This block ties a sampler's sliding tray to its guide rod, and backs the drive belt where the tray grips it. Positions are (rearward from the front dowel, up from the rod's axis).
- Rod 8 mm; ball bush 15 mm across, 45 long, loaded with about 8 N.
- The tray's side piece offers a flat face 8.5 mm left of the rod's axis, with 3 mm dowel holes at (0, -6) and (13, 6), and M3 clearance holes at (6.5, -6), (13, -6), (0, 6), (6.5, 6).
- A 6 mm belt runs above the rod, its back 10.5 mm above the axis. A toothed key presses it down from 20.5 to 38.5; the belt pulls up to 25 N.
- Fixed walls: 9 mm right of the axis and 9.5 mm below it.
- The belt's two pulleys reach down to 9.5 mm above the axis. As the tray travels, they pass over the block ahead of 16 and behind 43.
- Buffers limit the length to between -3.5 and 62.5.

Bush and fasteners can't share the same length: a 15 mm bore leaves no room for threads 6 mm off the axis. So I put them one behind the other. The bush's seat is bored 45.5 mm deep from the rear. The front 19.5 mm has only an 8.4 mm clearance hole for the rod, which leaves solid metal for four M3 threads and two pressed dowels.

The block is 17 mm wide, 17.4 high and 65 long. That leaves walls of 1 to 1.2 mm round the bush, 0.5 mm to the side wall, 0.8 mm below, 0.8 mm to the pulleys above and 0.5 mm to each buffer. On top, an 18 mm ledge rises to within 0.07 mm of the belt's back, so the belt can't climb out of the key's teeth. I mill it from aluminium 6061-T6. The bore and the dowel holes are cut to size there, since they set the tray parallel to the rod.

The model, in build123d:

```python
"""Right bush block.

Sizes are stations in the sampler: x to the right, y to the rear, z up. The front dowel is at y = 126.5, the rod's axis at x = 113, z = 12.5.
The solid's own origin lies on the rod's axis at the block's rear end, 62 mm behind the front dowel.
"""

import math
from functools import cache
from build123d import *

LEFT = (-1, 0, 0)
BACK = (0, 1, 0)
UP = (0, 0, 1)
SIDES = (-1, 1)
LEAD_IN = 0.4
PIN_PRESS = 0.03
DOWEL_D = 3
ROD_D = 8
BUSH_D = 15
LONG_BUSH_L = 45
PITCH = 2
SMALL_TEETH = 16
SMALL_R = SMALL_TEETH * PITCH / math.tau
KEY_L = 18
LEDGE = 0.45  # from the pitch line to the face behind the belt
Y_ROD_X = 113
Y_ROD_Z = 12.5
CHEEK_X = 104.5
BLOCK_Y, BLOCK_W, BLOCK_H = (123.5, 188.5), 17, 17.4
BLOCK_HOLES = [(y, Y_ROD_Z + s * 6) for s in SIDES for y in (126.5, 133, 139.5)]
BLOCK_PINS, BLOCK_SCREWS = [BLOCK_HOLES[0], BLOCK_HOLES[-1]], BLOCK_HOLES[1:-1]
Y_KEY = 156
Y_BELT_Z = 28.5
BLOCK_AT = (Y_ROD_X, BLOCK_Y[1], Y_ROD_Z)


def at(point, way=UP, across=None):
    """A place whose z points that way."""
    return Location(Plane(origin=point, z_dir=way, x_dir=across))


def own(origin):
    """The stations, as seen from a piece's origin."""
    return Pos(-Vector(origin))


def about(half, middle=0):
    return (middle - half, middle + half)


def size(span):
    return abs(span[1] - span[0])


def slab(xs, ys, zs, mode=Mode.ADD):
    with Locations((sum(xs) / 2, sum(ys) / 2, sum(zs) / 2)):
        Box(size(xs), size(ys), size(zs), mode=mode)


def holes(face, points, d, depth, sink=None, spot=None):
    """Holes into the face that looks that way; sink: across a 90 degree countersink; spot: a counterbore's (d, depth)."""
    sunk = dict(align=(Align.CENTER, Align.CENTER, Align.MAX), mode=Mode.SUBTRACT)
    with Locations(*[at(p, face) for p in points]):
        Cylinder(d / 2, depth, **sunk)
        if sink:
            Cone(d / 2, sink / 2, (sink - d) / 2, **sunk)
        if spot:
            Cylinder(spot[0] / 2, spot[1], **sunk)


def seats(face, points, d, depth):
    """Reamed or bored holes with a lead-in."""
    holes(face, points, d, depth, sink=d + 2 * LEAD_IN)


def on_x(x, points):
    return [(x, y, z) for y, z in points]


@cache
def bush_block():
    with BuildPart(own(BLOCK_AT)) as block:
        slab(about(BLOCK_W / 2, Y_ROD_X), BLOCK_Y, about(BLOCK_H / 2, Y_ROD_Z))
        holes(BACK, [BLOCK_AT], ROD_D + 0.4, size(BLOCK_Y))
        seats(BACK, [BLOCK_AT], BUSH_D, LONG_BUSH_L + 0.5)
        holes(LEFT, on_x(CHEEK_X, BLOCK_SCREWS), 3, 6)
        seats(LEFT, on_x(CHEEK_X, BLOCK_PINS), DOWEL_D - PIN_PRESS, 6)
    return block.part


with BuildPart(own(BLOCK_AT)) as block:
    add(bush_block().moved(Pos(BLOCK_AT)))
    slab(about(BLOCK_W / 2, Y_ROD_X), about(KEY_L / 2, Y_KEY), (Y_ROD_Z + BLOCK_H / 2, Y_BELT_Z - SMALL_R - LEDGE))  # backs the belt

result = block.part
```
